A small motor shakes a toy robot by means of an unbalanced propeller, and two upright plates hold its can. This is the one further from the propeller. It sees a turning force of 9 N at up to 2,400 rpm. We need 1,000 a year.

Heights are from the motor's axis:

- The can is 21 mm across and must sit tight.
- A bar 3 mm thick runs under the can, right through this plate, down to -14.6 mm.
- A spacer to the other plate has a tenon 8 × 3 mm, centred at +17.5 mm.
- The robot's main plate has its top at -24 mm. It is 3 mm thick, with a slot of 14.2 × 3.2 mm on the centre line.
- A key 6.8 mm wide and 3 mm thick passes through this piece directly under the main plate.
- Below that, there is room down to -36 mm.

It is glued up by teachers who can't measure the motor's height.

The can must sit tight and at a set height, so one flat plate carries both its seat and its foot. It is laser-cut from 3 mm MDF.

The seat is 20.9 mm across, 0.1 mm under the can; the board gives and grips it. The 9 N spread over 20.9 × 3 mm makes 0.14 MPa, which is very little. The plate is 37 mm wide, so 8 mm of board stands at each side of the seat.

A notch 3.2 mm wide runs down from the seat to -14.7 mm for the bar. Above, a lug rises to +23 mm and keeps 3.9 mm of board over the spacer's slot, which is 8.2 × 3.2 mm.

The shoulders rest on the main plate at -24 mm and set the height. A tenon 14 mm wide goes 10 mm further down. Its eye, 7 × 3.2 mm, begins at the main plate's underside, so the key keeps the shoulders from lifting more than 0.2 mm. There are 3.8 mm of board below the eye.

The part in build123d (millimetres):

```python
"""Rear motor plate, drawn flat about the motor's axis, with Y up. PLATE_Z and SHAFT_Z are heights above the ground that the robot stands on."""

import math
from build123d import *

BOARD = 3  # set to each batch as measured
PLAY = 0.2  # in every slot and eye; glue fills it
SLOT = BOARD + PLAY
EYE_W = 7
PLATE_Z = 54
PLATE_TOP = PLATE_Z + BOARD
POST_W = 14
POST_RISE = 7
POST_R = 1
SHAFT_Z = 81
CHEEK_R = 18.5
LUG_W, LUG_H, LUG_R, NECK_R = 18.5, 23, 4.5, 4
EAR_R, EAR_AT = 3, (19.5, 4)  # on the front plate's right side
CHEEK_TENON_L = BOARD + POST_RISE  # keyed under the main plate
SPACER_TENON_W = 8
SPACER_RISE = 17.5
YOKE_BEAM = 4
CAN_D = 21
CAN_SEAT_D = CAN_D - 0.1  # the board gives, and grips the can
RISING = (Align.CENTER, Align.MIN)
FALLING = (Align.CENTER, Align.MAX)


def corners_near(sketch, points):
    return [sketch.vertices().sort_by_distance((x, y, 0))[0] for x, y in points]


ear = False

foot = PLATE_TOP - SHAFT_Z
neck_y = math.sqrt(CHEEK_R**2 - (LUG_W / 2) ** 2)
with BuildPart() as plate:
    with BuildSketch() as outline:
        Circle(CHEEK_R)
        Rectangle(2 * CHEEK_R, -foot, align=FALLING)
        Rectangle(LUG_W, LUG_H, align=RISING)
        fillet(outline.vertices().group_by(Axis.Y)[-1], LUG_R)
        fillet(corners_near(outline, [(-LUG_W / 2, neck_y), (LUG_W / 2, neck_y)]), NECK_R)
        if ear:
            with Locations(EAR_AT):
                Circle(EAR_R)
        with Locations((0, foot)):
            Rectangle(POST_W, CHEEK_TENON_L, align=FALLING)
        fillet(outline.vertices().group_by(Axis.Y)[0], POST_R)
        with Locations((0, foot - BOARD)):
            Rectangle(EYE_W, SLOT, align=FALLING, mode=Mode.SUBTRACT)
        with Locations((0, SPACER_RISE)):
            Rectangle(SPACER_TENON_W + PLAY, SLOT, mode=Mode.SUBTRACT)
        Circle(CAN_SEAT_D / 2, mode=Mode.SUBTRACT)  # takes the can of a 140 motor
        Rectangle(SLOT, CAN_D / 2 + YOKE_BEAM + PLAY, align=FALLING, mode=Mode.SUBTRACT)  # notch for the bar under the can
    extrude(amount=BOARD)

result = plate.part
```
